Between the body and the turning plug of a small air valve on an exercise glove, something must seal +150 and -80 kPa and also keep the plug where it is set. From the airway's axis, the body's seat is 7.2 mm across from its floor at -4.5 mm upward, with two pockets in the floor 2.15 mm wide and 1 mm deep, set across the airway; the plug's stem is 5.7 mm down to -3 mm, with a 4.5 mm neck below, and its collar closes the space at +4.65 mm. The 2.5 mm airway must stay free when open, turning should take less than 100 N mm by hand, both neighbours are ordinary mouldings with their usual scatter, and 100,000 are needed each year.

Ordinary mouldings won't seal plastic on plastic, so the seal has to give. I mould a sleeve in silicone, 7.3 mm outside and 5.5 mm inside, with a wall of 0.9 mm. The gap between stem and seat is 0.75 mm, so it is squeezed by a sixth. I estimate that it presses with about 0.5 MPa, over three times the air's pressure, and a few hundredths of scatter change that only moderately.

Squeezed rubber needs somewhere to go. The sleeve ends at +2.6 mm, which leaves 2 mm under the collar for it to grow a little over 1 mm.

Its ports are 3 mm across, so that they still clear the 2.5 mm airway when the rubber bulges. Two teeth, 2 mm wide and 1 mm long, key it in the floor so that its ports face the airway. From the stem's friction I expect 35 N mm with grease and 80 if it runs dry, to be tested. The teeth alone could tear at 80: 13 N on each one's 1.55 mm² is 8 MPa. It is the seat's grip that holds the sleeve, since the same pressure and friction have about (7.2/5.7)² = 1.6 times the stem's moment there. So grease goes on the stem only. A bevel at the top leads the stem in.

CAD program (build123d, mm):

```python
"""Stopcock liner. Seals round the ports with 0.5 MPa, and holds the plug's setting by friction: 35 N mm with its PFPE grease, 80 if run dry.
Its teeth key it to the body."""

import math
from build123d import *

LEAD_IN = 0.3
PLAY = 0.15
SEAT_D = 7.2
LINER_BORE = 5.5
LINER_GRIP = 0.1
LINER_FLOOR, LINER_TOP, LINER_PORT, TOOTH_W, TOOTH_H = -4.5, 2.6, 3, 2, 1  # it grows 1.1 into the 2 under the collar, and fills 80 % of its gland


def rounded(corners, closed=True):
    """A line through corners (x, y) or (x, y, radius)."""
    spots, edges, ends = [Vector(*c[:2]) for c in corners], [], []
    for k, (corner, at) in enumerate(zip(corners, spots)):
        if len(corner) < 3 or not closed and k in (0, len(spots) - 1):
            ends.append((at, at))
            continue
        back, on = (spots[k - 1] - at).normalized(), (spots[(k + 1) % len(spots)] - at).normalized()
        half, radius = math.radians(back.get_angle(on)) / 2, corner[2]
        ends.append((at + back * radius / math.tan(half), at + on * radius / math.tan(half)))
        edges.append(Edge.make_three_point_arc(ends[-1][0], at + (back + on).normalized() * radius * (1 / math.sin(half) - 1), ends[-1][1]))
    pairs = zip(ends, ends[1:] + ends[:closed])
    return Wire(edges + [Edge.make_line(a[1], b[0]) for a, b in pairs if (a[1] - b[0]).length > 1e-6])


def turned(profile, axis=Axis.Y, place=Pos()):
    """A body of revolution from its (radius, station) profile, about y or z."""
    with BuildPart() as body:
        with BuildSketch(Plane.XY if axis == Axis.Y else Plane.XZ):
            with BuildLine():
                add(rounded(profile))
            make_face()
        revolve(axis=axis)
    return place * body.part


def teeth(width, bore):
    """Where a liner's two teeth lie in the floor of its seat."""
    with BuildPart() as pair:
        with BuildSketch(Plane.XY.offset(LINER_FLOOR)):
            Circle((SEAT_D - PLAY) / 2)
            Circle(bore / 2, mode=Mode.SUBTRACT)
            Rectangle(2 * SEAT_D, width, mode=Mode.INTERSECT)
        extrude(amount=-TOOTH_H)
    return pair.solids()


# Such stopcocks mostly seal on a bare taper, which needs closer mouldings than these
bore, r = LINER_BORE / 2, (SEAT_D + LINER_GRIP) / 2
sleeve = turned([(bore, LINER_FLOOR), (r, LINER_FLOOR), (r, LINER_TOP), (bore + LEAD_IN, LINER_TOP), (bore, LINER_TOP - LEAD_IN)], Axis.Z)
keys = teeth(TOOTH_W, LINER_BORE)
with BuildPart() as liner:
    add([sleeve, *keys])
    Cylinder(LINER_PORT / 2, 2 * SEAT_D, rotation=(90, 0, 0), mode=Mode.SUBTRACT)

result = liner.part
```
